A hand clamp brakes a turning aluminium disc on a wall-cutting machine. Its jaw presses on the disc's front. This part supports the disc from behind, so that it isn't bent.

Origin: the clamp's M10 stud, with distances measured toward the disc's centre.
- The disc's rim is at 9 mm, and a ring of holes in it begins at 20.9 mm.
- Behind the disc, 1.2 mm away, lies a fixed aluminium plate.
- The jaw is 25 mm wide and reaches to 19 mm. A 5 mm pin, 15 mm on the outer side of the stud, keeps it from turning.
- Each clamp holds 63 N m, gripping at about 95 mm from the disc's centre.
- Wet grit gets between the faces.

There are two clamps on a machine: 400 parts a year.

The pad has to fill a 1.2 mm gap, so it is cut from stainless sheet of 1.21 mm. Aluminium would wear in the grit.

Its outline follows the jaw's: 25 mm wide and reaching 19 mm inward. So it backs the disc over the same 10 mm that the jaw presses, and stops 1.9 mm short of the ring of holes, whose edges would scrape it. Outward it runs 21 mm, to take in the pin.

The stud passes through an 11 mm hole and the pin through one of 5.5 mm; together they stop the pad from being dragged round. The clamp's 63 N m is 663 N at 95 mm, half of it on the pad's face. If the pin took all of that, it would press on the hole with 332 / (5 x 1.21) = 55 MPa. The blank is laser-cut and tumbled, so no burr lifts the disc.

The model, in FreeCAD:

```python
"""Lock pad. It fills the gap behind the disc, which the jaw then grips on both faces.

The origin is on the stud's axis; x runs away from the disc's centre."""

import FreeCAD as App
import Part
from FreeCAD import Vector

THIN = 1.21
CLEAR = {3: 3.4, 4: 4.5, 5: 5.5, 6: 6.6, 8: 9, 10: 11}
JAW_W = 25
JAW_TOE = 19
JAW_HEEL = 21
JAW_PIN_AT = 15
JAW_PIN = 5

pad = Part.makeBox(JAW_TOE + JAW_HEEL, JAW_W, THIN, Vector(-JAW_TOE, -JAW_W / 2, 0))
corners = [e for e in pad.Edges if e.BoundBox.ZLength > THIN / 2]
pad = pad.makeFillet(2, corners)
pad = pad.cut(Part.makeCylinder(CLEAR[10] / 2, THIN))
pad = pad.cut(Part.makeCylinder(CLEAR[JAW_PIN] / 2, THIN, Vector(JAW_PIN_AT, 0, 0)))

result = pad
Part.show(result)
```
